A flat cable of three wires, 4.6 mm wide in all, lies in one slot of a robot's upper arm and has to stay there while the arm swings. Design a clip that closes the slot over it and goes on by hand, without tools.

The arm is a 20 mm square aluminium profile, its long edges rounded to a radius of 1.5. Each of its four faces has a slot down the middle, 6.2 wide, with a step at its mouth 7.2 wide and 0.5 deep. The faces next to the cable's are free.

Along the arm there is room from 55 to 80 mm from the shoulder axis, between a plastic cover and a cradle. The load is only the cable's own spring. It sits indoors and may come off a few times in its life. 200 a year.

The clip spans the cable's face and reaches round to the two side slots, so it needs no screw and leaves the cable's own slot clear. It is a C of 1.2 mm wall, 8 mm long.

Each leg ends in a barb 0.8 deep that drops into the side slot's mouth. The step there is 0.5 deep, so the barb stays sprung by 0.3 and the clip can't rattle. A ramp leads each barb over the profile's edge.

The bevels inside its corners are 0.5. Bevels of 1 mm would foul the profile's rounded edges, which have room for 0.88, and hold the web 0.12 off the face. Barbs without play would stop short of their steps if the legs printed a little short, so their catching faces stand 0.15 from the steps' edges, toward the legs' tips.

To snap on, a leg bends 0.8 mm over a free length of 6.05, from the barb to the corner's bevel: 1.5 x 1.2 x 0.8 / 6.05² = 3.9% strain if the corner stood still, which is near where PETG yields. But the web bends too. Even with its middle pressed flat on the face, it gives 7.15² x 5.9 / 4 = 75 parts to the leg's 6.05³ / 3 = 74. The leg then bends only 0.4 mm, at 2% strain, and the web's end reaches 2.3%. PETG bears that a few times. I print it standing on end, so that the layers run along the legs and bending doesn't pull them apart.

The model, in CadQuery:

```python
"""Cable clip. Closes a slot over the flat cable; its barbs catch in the two side slots.

z runs along the arm from the clip's end, not from the shoulder axis; x = y = 0 is the profile's middle, and the cable's face lies at x = 10.
"""

import cadquery as cq

BEAM = 20
SLOT = 6.2
CLIP_L, CLIP_T, CLIP_BARB = 8, 1.2, 0.8  # the barbs are sprung 0.3 against the slots' steps


def both_sides(points):
    """An outline that is symmetric about x, from its upper side."""
    return [(x, -y) for x, y in points] + points[::-1]


half, catch = BEAM / 2, SLOT / 2 + 0.35  # the barbs have 0.15 of play to their steps' edges
side = [(half, half - 0.5), (half - 0.5, half), (catch, half), (catch, half - CLIP_BARB), (catch - 1, half - CLIP_BARB), (0.5, half + 0.2), (0.5, half + CLIP_T),
        (half, half + CLIP_T), (half + CLIP_T, half)]
clip = cq.Workplane("XY").polyline(both_sides(side)).close().extrude(CLIP_L)

result = clip
```
